- First gear of a position counter: turns with a hollow shaft and drives a small bevel pinion four times as fast, its axis square to the shaft.
- Datum: the point where both axes cross.
- Shaft: steel, with a seat 17.5 mm across the crests of a straight knurl 0.2 mm deep, and a 22.5 mm flange whose flat face lies 5.2 mm above the datum. The gear sits under it.
- Pinion: 11 teeth, 20°, module 0.5 at 11 mm from the datum, where its tip radius is 3.4 and its root radius 2.1. It tapers toward the datum and has teeth from 9.3 mm out.
- A spur wheel on the pinion starts at 11.6 mm and must not be touched.
- The shaft may rise 0.15 mm, and sink about 0.2 mm toward the pinion as the housing creeps.
- At most 0.2 N·m, 200 rpm, greased, 70 °C.
- 50,000 needed yearly.

Four to one on 11 teeth means 44 teeth. I mould them in acetal, which holds small tooth sizes and runs with little friction.

The teeth face down and run from radius 9.3 to 11.3, all tapering to the crossing point. The rim so stays 0.3 mm from the spur wheel, or 0.2 mm once the press has stretched it. So large a bevel gear is nearly a flat rack, and straight flanks will do.

The moving shaft settles the clearances. Tips and roots each stand 0.25 mm off the pinion's at 11 mm, of which the rim's stretch takes up to 0.03, and the tooth gaps are 0.15 mm wider than nominal. The gear can then sink by about 0.2 mm without bottoming.

The bore is 17.3, a press of 0.2 mm on the seat. It is only 2 mm long, so the flat back against the flange keeps the gear square. A notch in the rim takes the gate mark off that face.

The press has to last to 70 °C. Over 50 °C of warming the acetal bore opens by 0.10 mm and the steel seat grows by only 0.01, so a press of 0.08 mm would be gone and the gear could slip on the knurl. The 0.2 mm leaves 0.11 mm of press when hot, and stretches the acetal by 1.2%, which it can bear.

CAD program (FreeCAD, mm):

```python
"""Drive gear. Bevel gear about its cone's apex, teeth downward; pressed on the shaft's knurl."""

from math import pi, radians, tan
import FreeCAD as App
import Part
from FreeCAD import Vector

knurl_press = 0.2  # on the diameter; warming to 70 °C takes 0.09 of it
gate_seat_h = 0.5
gate_notch_w, gate_notch_l = 2, 1  # notch in the rim for the gate's mark: width between the centres of its round ends, and depth from the back
seat_d = 17.5
small_chamfer = 0.2
flange_z = 20.5
pressure_angle = radians(20)
backlash = 0.05
shift = 0.3
bevel_module, bevel_backlash, long_tip, root_room = 0.5, 0.2, 0.05, 0.25  # the teeth stay in mesh over the shaft's float, and free as the base sags
drive_teeth = 44
bevel_teeth = 11
axis_z = 15.3
bevel_toe = 9.3
bevel_heel = 11.3
drive_r, bevel_r = bevel_module * drive_teeth / 2, bevel_module * bevel_teeth / 2
drive_tip = bevel_r - bevel_module * (1 - shift) - long_tip  # from the pinion's axis

tip, root, back, bore_r = drive_tip, bevel_r + bevel_module * (1 + shift) + root_room, flange_z - axis_z, (seat_d - knurl_press) / 2
toe, heel = bevel_toe / drive_r, bevel_heel / drive_r


def half_gap(z):
    return bevel_module * pi / 4 + (bevel_backlash - backlash) / 2 + (bevel_r + bevel_module * shift - z) * tan(pressure_angle)


def gap_section(k):
    points = [Vector(k * drive_r, k * side * half_gap(z), k * z) for side, z in ((-1, tip - 0.1), (1, tip - 0.1), (1, root), (-1, root))]
    return Part.makePolygon(points + points[:1])


k_toe, k_heel = toe - 0.02, heel + 0.02
gap = Part.makeLoft([gap_section(k_toe), gap_section(k_heel)], True, True)
gaps = [gap.rotated(Vector(0, 0, 0), Vector(0, 0, 1), i * 360 / drive_teeth) for i in range(drive_teeth)]

x_in, x_out, y_end = bevel_heel - gate_seat_h, bevel_heel + gate_seat_h, gate_notch_w / 2
notch_wire = Part.Wire([
    Part.LineSegment(Vector(x_in, -y_end, back), Vector(x_in, y_end, back)).toShape(),
    Part.Arc(Vector(x_in, y_end, back), Vector(bevel_heel, y_end + gate_seat_h, back), Vector(x_out, y_end, back)).toShape(),
    Part.LineSegment(Vector(x_out, y_end, back), Vector(x_out, -y_end, back)).toShape(),
    Part.Arc(Vector(x_out, -y_end, back), Vector(bevel_heel, -y_end - gate_seat_h, back), Vector(x_in, -y_end, back)).toShape(),
])
notch = Part.Face(notch_wire).extrude(Vector(0, 0, -gate_notch_l))

profile = [Vector(x, 0, z) for x, z in (
    (bore_r, root * toe + 0.1), (bevel_toe, root * toe + 0.1), (bevel_toe, tip * toe), (bevel_heel, tip * heel), (bevel_heel, back),
    (bore_r + small_chamfer, back), (bore_r, back - small_chamfer),
)]
gear = Part.Face(Part.makePolygon(profile + profile[:1])).revolve(Vector(0, 0, 0), Vector(0, 0, 1), 360)
gear = gear.cut(gaps).cut(notch)

result = gear
Part.show(result)
```
